- The fixed post on which a robot's hose boom turns. Water also passes through it.
- Datum: the top of a 5 mm foot plate, with a 12 mm centre hole and four countersunk M4 × 10 screws from below on a 26 circle, at 45 degrees to the front.
- The boom's hub with its two flanged bushes is 35 high and centred 39 above the datum. The bushes have a 24 bore and 40 flanges. A wave washer needs 1 mm above them, under a cap that lies on the post.
- Water enters from above by a rotary union, G1/4, 10 mm long. It leaves to the front, 11 above the datum, by a G1/4 fitting, 9 mm long, on a flat ring 17 across. Free bore: at least 7.5.
- Load: 50 N at the boom's tip, 735 mm out.
- Outdoors; 300 a year.

One piece has to be bearing, pipe and bracket, so I turn it from 303 stainless bar. It needs no coating where the bushes run, and it won't rust inside.

The lower part is 38 across and 21.5 high, which puts a shoulder under the bottom bush. The journal above it is 23.8, for 0.2 of play in the bushes, and 36 long: the hub's 35 and 1 for the wave washer. A 3 mm spigot centres the post in its foot.

The tap drill for the union, 11.8, simply goes on down to the side port, and the bottom stays closed. The port's face is a round spot, 18 across, cut 2.5 into the post, so its ring seals on a flat.

The boom's load makes 50 × 0.735 = 37 N m. On the journal's section modulus of about 1,240 mm³ that is 30 MPa.

CAD program (build123d, mm):

```python
"""Swivel post. It stands on its spigot's end at z = 0, so the datum, the top of the foot plate, lies at z = 3; the front is -y."""

import math
from build123d import *

PY = (0, 1, 0)
NY = (0, -1, 0)
UP = (0, 0, 1)
DOWN = (0, 0, -1)


def polar(radius, angle, centre=(0, 0)):
    return centre[0] + radius * math.cos(math.radians(angle)), centre[1] + radius * math.sin(math.radians(angle))


def circle_of(radius, count, first=0, centre=(0, 0)):
    return [polar(radius, first + 360 * k / count, centre) for k in range(count)]


G14, G18 = 13.157, 9.728  # ISO 228 pipe threads G1/4 and G1/8
PITCH = {3: 0.5, 4: 0.7, 5: 0.8, 6: 1, 8: 1.25, 10: 1, 12: 1.5, G18: 0.907, G14: 1.337}
TAP_DRILL = {3: 2.5, 4: 3.3, 5: 4.2, 6: 5, 8: 6.8, 10: 9, 12: 10.5, G18: 8.8, G14: 11.8}
LEAD_IN = 0.5
LID_TOP = 177
FOOT_T = 5
PAD_T = 4
POST_Z, POST_SCREWS, PORT_Z = LID_TOP + PAD_T + FOOT_T, circle_of(13, 4, 45), 197
HUB_D, HUB_Z, HUB_H, BUSH_FLANGE, JOURNAL = 38, 209.5, 31, 2, 24  # the hub stands 3 above and below the boom for its weld
PORT_FACE = 16.5
PORT_SPOT = 18
POST_TOP = HUB_Z + HUB_H + BUSH_FLANGE + 1  # with the wave washer's room
SWIVEL_POST = [(11.8, 3), (HUB_D, HUB_Z - BUSH_FLANGE - POST_Z), (JOURNAL - 0.2, POST_TOP - HUB_Z + BUSH_FLANGE)], []


def outline(corners, plane=Plane.XY):
    """A sketch through corners (u, v), or (u, v, radius) where they are rounded."""
    with BuildSketch(plane) as sketch:
        Polygon(*[c[:2] for c in corners], align=None)
        for u, v, radius in [c for c in corners if len(c) > 2]:
            fillet(sketch.vertices().sort_by_distance((u, v, 0))[0], radius)
    return sketch.sketch


def rod(points, way, d, length, mode=Mode.ADD):
    with Locations(*[Plane(p, z_dir=way) for p in points]):
        Cylinder(d / 2, length, align=(Align.CENTER, Align.CENTER, Align.MIN), mode=mode)


def drill(points, way, d, depth):
    rod(points, way, d, depth, Mode.SUBTRACT)


def tap(points, way, size, depth):
    """A blind thread; its tap drill goes three pitches further."""
    drill(points, way, size, depth)
    drill(points, way, TAP_DRILL[size], depth + 3 * PITCH[size])


def contour(steps, inside=False):
    """The points (r, z) along turned steps, with a lead-in on each edge that stands out."""
    way, points, z = -1 if inside else 1, [], 0
    for k, (d, length) in enumerate(steps):
        drops = [way * (d - steps[j][0]) / 2 if 0 <= j < len(steps) else 2 for j in (k - 1, k + 1)]
        a, b = [min(LEAD_IN, drop / 2, length / 4) if drop > 0 and d else 0 for drop in drops]
        points += [(d / 2 - way * a, z), (d / 2, z + a)] if a else [(d / 2, z)]
        z += length
        points += [(d / 2, z - b), (d / 2 - way * b, z)] if b else [(d / 2, z)]
    return points


def length_of(steps):
    return sum(length for _, length in steps)


def spin(points, mode=Mode.ADD):
    revolve(outline(points, Plane.XZ), Axis.Z, mode=mode)


def turned(outside, inside=()):
    spin(contour(outside) + contour(inside or [(0, length_of(outside))], True)[::-1])


def at_z(z, points):
    return [(x, y, z) for x, y in points]


POST_FOOT = POST_Z - 3
POST_THREAD, POST_BORE = 11, POST_TOP - PORT_Z + 2

top, port = (0, 0, POST_TOP - POST_FOOT), (0, -PORT_FACE, PORT_Z - POST_FOOT)
with BuildPart() as part:
    turned(*SWIVEL_POST)
    drill([top], DOWN, G14, POST_THREAD)
    drill([top], DOWN, TAP_DRILL[G14], POST_BORE)
    drill([port], NY, PORT_SPOT, HUB_D / 2 - PORT_FACE)
    tap([port], PY, G14, POST_THREAD - 2)
    tap(at_z(3, POST_SCREWS), UP, 4, 7.2)

result = part.part
```
